Radio-frequency noise leaks out where a cable plug meets a steel front panel. This part earths the plug's metal flange along the top edge of its opening; when the port is unused, a steel plate takes the flange's place.

Take the opening's top edge and the panel's outer face as datum. The opening is 47 mm wide in 1.21 mm sheet, bare metal round the edge. Air vents begin 2.0 mm above the edge. The connector's body starts 1.8 mm below it and 5.5 mm behind the outer face. The flange or plate is screwed flat against the panel and may overlap the edge by as little as 0.4 mm.

It has to stay put while plugs come and go, and be fitted by hand without tools. Indoor air. With six ports a unit, we use 12,000 a year.

A thin spring that grips the panel's edge needs no fastener and no hole. I use 0.12 mm phosphor bronze, which springs and conducts well, tinned, and stamped in a progressive die.

The front leg is 1.9 mm high, just under the vents, and lies flat between panel and flange. The strip then hooks over the edge. Its back leg starts from a 1.37 mm gap and leans in by 8°, so its tip pinches the 1.21 mm sheet. At 46.6 mm long it leaves 0.2 mm at each end of the opening.

The hook is split into three hems. Between them two flat fingers, 2.6 mm wide, stand 0.9 mm below the edge, where a flange or plate with little overlap still lies against them. Slits of 0.5 mm free them from the hems. Hook and fingers both stay clear of the connector.

CAD program (CadQuery, mm):

```python
"""Upper clip. y = 0 is the opening's top edge and y runs down into the opening; z runs back into the unit
from the clip's front face, so the panel's outer face lies at z = CLIP_T."""

from math import cos, radians, sin
import cadquery as cq

CLIP_L, CLIP_T, CLIP_R, CLIP_FRONT = 46.6, 0.12, 0.36, 1.9
CLIP_GAP = 1.37
CLIP_BACK = 2.35
CLIP_LEAN = 8
CLIP_FINGER_X, CLIP_FINGER, CLIP_SLIT = 13, (2.6, 0.9), 0.5
SIDES = (-1, 1)


def polar(centre, r, angle):
    """The point at a radius and an angle in degrees about a centre."""
    return centre[0] + r * cos(radians(angle)), centre[1] + r * sin(radians(angle))


def clip_hems():
    """From and to of the three hems, between which two contact fingers stand."""
    gap = CLIP_FINGER[0] / 2 + CLIP_SLIT
    return [(-CLIP_L / 2, -CLIP_FINGER_X - gap), (gap - CLIP_FINGER_X, CLIP_FINGER_X - gap), (CLIP_FINGER_X + gap, CLIP_L / 2)]


a, y = radians(CLIP_LEAN), CLIP_R + CLIP_T / 2
crown = (y, CLIP_GAP + 1.5 * CLIP_T)
tip = (crown[0] - CLIP_BACK * cos(a), crown[1] - CLIP_BACK * sin(a))

# Centres of the two bends, their outer radius and the angle where the upper one ends
low = (0, CLIP_R + CLIP_T)
high = (0, crown[1] - y * (1 + sin(a)) / cos(a))
outer = CLIP_R + CLIP_T
end = 90 + CLIP_LEAN


def hem(x0, x1):
    """A hem: the strip bent up and back over itself."""
    return (
        cq.Workplane("YZ", origin=(x0, 0, 0))
        .moveTo(-1, 0)
        .lineTo(0, 0)
        .threePointArc(polar(low, outer, -45), polar(low, outer, 0))
        .lineTo(*polar(high, outer, 0))
        .threePointArc(polar(high, outer, end / 2), polar(high, outer, end))
        .lineTo(*polar(tip, CLIP_T / 2, end))
        .lineTo(*polar(tip, -CLIP_T / 2, end))
        .lineTo(*polar(high, CLIP_R, end))
        .threePointArc(polar(high, CLIP_R, end / 2), polar(high, CLIP_R, 0))
        .lineTo(*polar(low, CLIP_R, 0))
        .threePointArc(polar(low, CLIP_R, -45), (0, CLIP_T))
        .lineTo(-1, CLIP_T)
        .close()
        .extrude(x1 - x0)
    )


clip = (
    cq.Workplane("XY", origin=(0, -CLIP_FRONT, 0))
    .box(CLIP_L, CLIP_FRONT, CLIP_T, centered=(True, False, False))
)
fingers = (
    cq.Workplane("XY")
    .pushPoints([(s * CLIP_FINGER_X, 0) for s in SIDES])
    .box(*CLIP_FINGER, CLIP_T, centered=(True, False, False))
)
clip = clip.union(fingers)
for x0, x1 in clip_hems():
    clip = clip.union(hem(x0, x1))

result = clip
```
